When racks are changed, hands and labware knock against the back and left side of a pipetting head. Give those two sides a shield.

Datum: the head's upright rod axis; z = 0 at the underside of the pipette above, y rearward.

- Neck of the head: x ±8.75, back face at y = 23, from z = 0 to -20. It has M3 threads in its back at x = ±4.5, z = -7, 6 mm deep.
- Latch on the neck's right side: from x = 8.95 outward, y = -9 to 23, z = -2 to -17; from x = 13 outward it reaches down to z = -35.
- Shell of the head: below z = -16, a round-ended oblong of 12 mm radius about centres at y = ±31.5.
- Tip stripper: same outline, z = -87 to -102; it moves down 7 mm and must stay free.
- Racked tips can stand as high as z = -103.5 beside the head.

It takes knocks, no steady load, and is wiped with ethanol. One per machine, 100 machines a year, without moulds.

The inside must follow an oblong shell while the outside is plain, so the wall varies all round. Printing in PA12 powder makes that in one piece without a mould.

The shield runs from y = -43.5, level with the shell's front end, back round the rear end of the head. If it started at y = 5, it would leave the front 48.5 mm of the head's 87 mm left side bare. The opening for the neck starts at y = -43.5 too. The left wall runs straight to its front end: if it followed the shell's rounding there, the shield would no longer slide on from behind. Its hollow has a radius of 12.5 mm, 0.5 mm off the shell: the stripper slides freely, and a hard knock closes the gap. But the shield is held at its top, so an even gap would close first at the lower end, on the stripper and not on the shell, which ends 10 mm higher. Below z = -86 the hollow therefore has a radius of 13 mm, so that the shell takes the knock; this leaves walls of 4.5 and 3.5 mm there. The wall is 5 mm on the left and 4 mm at the back. The lower end is at z = -97, 6.5 mm above the highest racked tips, with its outer edge rounded by 3 mm.

At the top it narrows to a collar on the left and back of the neck, open to the right. Two M3 x 10 button screws pass through its 4 mm back and use the whole 6 mm of thread. Fine grooves mark the back of the collar.

The model, in FreeCAD:

```python
"""Head guard. Shields the head's back and left side from the labware.

The origin lies on the rod's axis, 94 above the pipette's underside: the brief's z = 0 is z = -94 here.
"""

import FreeCAD as App
import Part
from FreeCAD import Vector

DOWN, FRONT = Vector(0, 0, -1), Vector(0, -1, 0)
CLEAR = {3: 3.4}


def both(half, middle=0):
    return (middle - half, middle + half)


def row(count, pitch, middle=0):
    return [middle + (k - (count - 1) / 2) * pitch for k in range(count)]


WELL = 9
BODY_BOTTOM = -94
NECK_X = 8.75
NECK_Y = (-9, 23)
CHANNELS = row(8, WELL)
SLEEVE_R = 12
SLEEVE_Z = (-181, -110)
GUARD_X, GUARD_TOP, GUARD_SEAM = (-17.5, 8.5), -108, 0.5
GUARD_GRIP = 4
GUARD_SCREWS = [Vector(x, NECK_Y[1] + GUARD_GRIP, -101) for x in both(4.5)]


def block(xs, ys, zs):
    size = [max(v) - min(v) for v in (xs, ys, zs)]
    return Part.makeBox(*size, Vector(min(xs), min(ys), min(zs)))


def stadium(z, radius, ahead=0):
    """The head's plan: a round end about the rear channel, a straight one in front. ahead: how far the front end is drawn out."""
    y0, y1 = CHANNELS[0] - ahead, CHANNELS[-1]
    end = Part.Arc(Vector(radius, y1, z), Vector(0, y1 + radius, z), Vector(-radius, y1, z)).toShape()
    sides = Part.makePolygon([Vector(-radius, y1, z), Vector(-radius, y0, z), Vector(radius, y0, z), Vector(radius, y1, z)])
    return Part.Face(Part.Wire([end] + sides.Edges))


(left, right), front, rear, neck = GUARD_X, CHANNELS[0] - SLEEVE_R, CHANNELS[-1] + SLEEVE_R + 4.5, NECK_Y[1] + GUARD_GRIP

part = block(GUARD_X, (front, rear), (GUARD_TOP - 83, GUARD_TOP))
for x, radius in ((right, 8), (left, 15)):
    corner = [e for e in part.Edges if abs(e.CenterOfMass.x - x) < 0.01 and abs(e.CenterOfMass.y - rear) < 0.01]
    part = part.makeFillet(radius, corner)
rim = [
    e for e in part.Edges
    if e.CenterOfMass.z < GUARD_TOP - 83 + 0.01 and e.CenterOfMass.y > front + 1 and e.CenterOfMass.x < 8
]
part = part.makeFillet(3, rim)

for top, gap in ((SLEEVE_Z[1] + 0.3, 0.5), (SLEEVE_Z[0] + 1, 1)):  # wider round the stripper, so that the shell takes the knocks
    # straight out at the front, to slide on from behind
    part = part.cut(stadium(top, SLEEVE_R + gap, ahead=2 * SLEEVE_R).extrude(DOWN * 83))

part = part.fuse(block(GUARD_X, (5, neck), (GUARD_TOP, BODY_BOTTOM - 0.5))).removeSplitter()
part = part.cut(block((-NECK_X - 0.3, 9), (front - 1, NECK_Y[1]), (SLEEVE_Z[1], BODY_BOTTOM)))

for x in row(3, 11.5, sum(GUARD_X) / 2):  # grooves in the collar's back; the middle one runs on over the shoulder
    part = part.cut(block(both(GUARD_SEAM / 2, x), (neck - GUARD_SEAM, neck), (GUARD_TOP, BODY_BOTTOM)))
part = part.cut(block(both(GUARD_SEAM / 2, sum(GUARD_X) / 2), (neck, rear), (GUARD_TOP - GUARD_SEAM, GUARD_TOP)))

for p in GUARD_SCREWS:
    part = part.cut(Part.makeCylinder(CLEAR[3] / 2, GUARD_GRIP + 2, p - FRONT, FRONT))

result = part.removeSplitter()
Part.show(result)
```
